Rain and hose water must stay out of an electronics bay whose end this wall closes. It fits between two side plates 436 mm apart, with a floor below and a deck 300 mm above it, all screwed to it with M6. Measured from the middle of its lower edge, thin leads pass at x = -150, 0, 75, 110 and 150 mm, 230 mm up, and at x = 60, 130 up; power leads pass at x = 120, 130 up, and x = -85, 140 up; a vent goes at x = -150, 140 up. Thin leads use M16 × 1.5 glands and power leads M25 × 1.5, all with 8 mm of thread, as has the M16 vent; 80 walls a year serve both ends of the robot.

The wall has to seal, hold its neighbours square and take nine fittings. All three point to a thick plate: 12 mm of 7075-T6, 436 × 300 mm.

The thickness lets the M6 screws go into the edges. A 5 mm tapping hole leaves 3.5 mm of metal on either side. There are four threads in each side edge and two each in the top and bottom, all 16 mm deep. It also lets the glands screw directly into the plate, with 8 mm of engagement and no nuts to reach inside the bay.

Seven holes are M16 and two M25. Both ends get the same plate, and a lead that one end lacks is replaced by a blanking plug. That costs a few plugs and saves a second drawing and jig.

The plate is laser-cut oversize and milled round its edges, because sealant closes the seams best between flat, square faces. It is then drilled and tapped in a jig.

CAD program (build123d, mm):

```python
"""Bay bulkhead, seen from inside the bay. y is the height above the ground: the wall's lower edge lies at y = 560."""

import math
from functools import cache
from build123d import *

PLATE, SKIN_PLATE = 12, 6
DECK_Z = 866
HULL_TOP = DECK_Z - SKIN_PLATE
BAY_X = 230
BAY_Z = 560
BAY_IN = BAY_X - PLATE
BAY_WALL_Z = (600, 700, 790, 835)
BAY_WALL_X = 110
HULL_TAP = 16  # depth of the M6 threads in the plates' edges; the seams are closed with sealant
BAY_GLAND_X, BAY_GLAND_Z, ANTENNA_GLAND_X = 150, 790, (75, 110)  # one gland for each cable
WINCH_GLAND, AUXILIARY_GLAND, CHOPPER_GLAND, BAY_VENT = (120, 690), (60, 690), (-85, 700), (-150, 700)
PITCH = {3: 0.5, 4: 0.7, 5: 0.8, 6: 1, 8: 1.25, 10: 1.5, 12: 1.75, 16: 1.5, 20: 2.5, 25: 1.5, 40: 1.5}
TAP_DRILL = {3: 2.5, 4: 3.3, 5: 4.2, 6: 5, 8: 6.8, 10: 8.5, 12: 10.2, 16: 14.5, 20: 17.5, 25: 23.5}
DOWN = (Align.CENTER, Align.CENTER, Align.MAX)
SIDES = (1, -1)


def tan(degrees):
    return math.tan(math.radians(degrees))


def both(values):
    return [s * v for v in values for s in (-1, 1)]


def aim(at, out, across=None):
    return Plane(at, x_dir=across, z_dir=out).location


def outline(points):
    """A sketch through (x, y) or (x, y, corner radius)."""
    if sum(a[0] * b[1] - b[0] * a[1] for a, b in zip(points, [*points[1:], points[0]])) < 0:
        points = points[::-1]
    with BuildSketch() as sketch:
        Polygon(*[p[:2] for p in points], align=None)
        for radius in {p[2] for p in points if len(p) > 2}:
            fillet([sketch.vertices().sort_by_distance((*p[:2], 0))[0] for p in points if p[2:] == (radius,)], radius)
    return sketch.sketch


def turn(profile, mode=Mode.ADD):
    """Revolves (diameter, z) or (diameter, z, chamfer) about z."""
    points = []
    for before, p, after in zip([profile[-1], *profile], profile, [*profile[1:], profile[0]]):
        here = Vector(p[0] / 2, p[1])
        ends = [here + (Vector(q[0] / 2, q[1]) - here).normalized() * p[2] for q in (before, after)] if len(p) > 2 else [here]
        points += [(v.X, v.Y) for v in ends]
    revolve((Plane.XZ * outline(points)).faces(), Axis.Z, mode=mode)


def on(z, points):
    return [(*p, z) for p in points]


def drill(points, d, depth, out=(0, 0, 1)):
    """Plain holes from points on a face whose normal is out."""
    with Locations(*[aim(p, out) for p in points]):
        Cylinder(d / 2, depth, align=DOWN, mode=Mode.SUBTRACT)


@cache
def drill_room(d, depth, thread=0, thread_depth=0):
    with BuildPart() as room:
        mouth = [(thread, 0), (thread, -thread_depth), (d, -thread_depth)] if thread else [(d, 0)]
        turn([(0, 0), *mouth, (d, -depth), (0, -depth - d / 2 / tan(59))])
    return room.part


def tap(points, m, depth, out=(0, 0, 1)):
    """Blind threads, drilled three pitches deeper."""
    with Locations(*[aim(p, out) for p in points]):
        add(drill_room(TAP_DRILL[m], depth + 3 * PITCH[m], m, depth), mode=Mode.SUBTRACT)


def block(x, y, z, mode=Mode.ADD):
    """A box between the given pairs."""
    with Locations((min(x), min(y), min(z))):
        Box(abs(x[1] - x[0]), abs(y[1] - y[0]), abs(z[1] - z[0]), align=Align.MIN, mode=mode)


BAY_GLANDS = [(x, BAY_GLAND_Z) for x in (-BAY_GLAND_X, 0, BAY_GLAND_X)] + [AUXILIARY_GLAND]
ANTENNA_GLANDS = [(x, BAY_GLAND_Z) for x in ANTENNA_GLAND_X]


@cache
def make_bay_bulkhead():
    with BuildPart() as part:
        block((-BAY_IN, BAY_IN), (BAY_Z, HULL_TOP), (0, PLATE))
        drill(on(PLATE, [*BAY_GLANDS, *ANTENNA_GLANDS, BAY_VENT]), 16, PLATE)
        drill(on(PLATE, [WINCH_GLAND, CHOPPER_GLAND]), 25, PLATE)
        for s in SIDES:
            tap([(s * BAY_IN, z, PLATE / 2) for z in BAY_WALL_Z], 6, HULL_TAP, (s, 0, 0))
        tap([(x, HULL_TOP, PLATE / 2) for x in both([BAY_WALL_X])], 6, HULL_TAP, (0, 1, 0))
        tap([(x, BAY_Z, PLATE / 2) for x in both([BAY_WALL_X])], 6, HULL_TAP, (0, -1, 0))
    return part.part


result = make_bay_bulkhead()
```
